Below the chassis, a lever on the tone arm's upright shaft takes all the pushes that swing the arm. Please design it for 50,000 players a year.

Heights are below the chassis' underside. The shaft is 4 mm, ground, and ends at 11.8 mm. A ball bearing's lower face is at 2.8 mm; only its inner ring, 5.6 mm across, may be touched. The lever's angle must be adjustable on the shaft.

Angles run anticlockwise from above:
- 0°, radius 18 mm: a 4 mm pin, pushed by slides and a screw lying between 6.0 and 9.0 mm, with up to 5 N.
- 164°, radius 38 mm: a 3 mm pin that moves a switch lever lying between 6.2 and 7.4 mm.
- 299°, radius 11 mm: a pressed 2.5 mm grooved pin that holds a light spring's hook at 14 mm.

The slides sweep over the lever, so its arms must stay below 9.0 mm. Only the hook that holds the screw hangs lower, to 10.4 mm. It moves beside the 4 mm pin's arm and comes within 3.3 mm of that arm's centre line.

Three pins at fixed angles, a true bore and a thread in a small piece suit a zinc die casting. The two driving pins are cast on, so nothing has to be riveted or aligned.

The arms are 2.5 mm thick and lie between 9.3 and 11.8 mm, which keeps them 0.3 mm under the slides and flush with the shaft's end. Only the screw's hook hangs lower; the 4 mm pin's arm is 6 mm wide, so its side clears the hook by 0.3 mm. The 4 mm pin rises to 5.5 mm and the 3 mm pin to 5.9 mm, so both cover their levers. They have 1° of draft and are sized so that the working height is close to nominal.

The hub rises to the bearing and ends in a 5.6 mm face that touches the inner ring only. Its bore is cored small and reamed to 4.03 mm for a close sliding fit. An M3 set screw in a boss on the hub's side, 7.4 mm below the chassis, lets the angle be set and then locked. The spring's pin goes into a short boss on the underside.

The model, in OpenSCAD:

```openscad
// Arm lever. z = 0 is the chassis' underside, and z points up. The brief's 0° lies at -64° here.

$fn = 96;

function polar(radius, angle, at = [0, 0]) = at + radius * [cos(angle), sin(angle)];

SHOULDER = -5.8;
CRANK_Z = -11.6;
CRANK_PIN = 4;
POST_PIN = 2.5;
POST_GAP = 1.5;
SLIDE_WAY = 26;
PARK_R = 38;
PARK_WAY = 92;
PARK_D = 3;
SWING = [-22.5, 18];
COLUMN_END = -2.8;
FINGER_R = 18;
FINGER_WAY = SLIDE_WAY - 90;
SKATE_PEG = polar(11, 235);
HOOK_Z = -14;
LEVER_SCREW_Z = -7.4;  // a set screw holds the arm lever
LEVER_SCREW_WAY = 45;
LEVER_BOSS = 8.5;
ORIGIN = [0, 0];
eps = 0.01;

// d is the diameter at z0; sink carries the foot on down into the body below.
module boss(at, d, z0, z1, draft = 0, sink = 0) {
    translate([at[0], at[1], z0 - sink])
        cylinder(
            h = z1 - z0 + sink,
            r1 = d / 2 + sink * tan(draft),
            r2 = d / 2 - (z1 - z0) * tan(draft)
        );
}

module slot(end, width, z0, z1) {
    hull() {
        boss(ORIGIN, width, z0, z1);
        boss(end, width, z0, z1);
    }
}

module drafted_block(size, draft) {
    inset = 2 * size[2] * tan(draft);
    linear_extrude(height = size[2], scale = [1 - inset / size[0], 1 - inset / size[1]])
        square([size[0], size[1]], center = true);
}

module arm_lever_casting() {
    low = CRANK_Z - 0.2;
    high = CRANK_Z + 2.3;
    finger = polar(FINGER_R, FINGER_WAY);
    park = polar(PARK_R, SLIDE_WAY + PARK_WAY - SWING[1]);

    boss(ORIGIN, 10, low, high);
    slot(finger, 6, low, high);
    slot(SKATE_PEG, 6, low, high);
    slot(park, 4, low, high);

    boss(ORIGIN, 9, high, COLUMN_END - 0.6, 1, sink = eps);
    boss(ORIGIN, 5.6, COLUMN_END - 0.6, COLUMN_END, sink = eps);
    boss(finger, CRANK_PIN + 0.04, high, SHOULDER + 0.3, 1, sink = eps);
    boss(park, PARK_D + 0.08, high, SHOULDER - 0.1, 1, sink = eps);
    boss(SKATE_PEG, 6, HOOK_Z + POST_GAP / 2, high);

    // screw boss
    rotate(LEVER_SCREW_WAY)
        translate([LEVER_BOSS / 2, 0, low])
            drafted_block([LEVER_BOSS, 6.4, COLUMN_END - 0.8 - low], 1);
}

difference() {
    arm_lever_casting();
    boss(ORIGIN, 4.03, CRANK_Z - 1, 0);
    boss(SKATE_PEG, POST_PIN, HOOK_Z, 0);
    translate([0, 0, LEVER_SCREW_Z])
        rotate([0, 90, LEVER_SCREW_WAY])
            cylinder(h = LEVER_BOSS, d = 3);
}
```
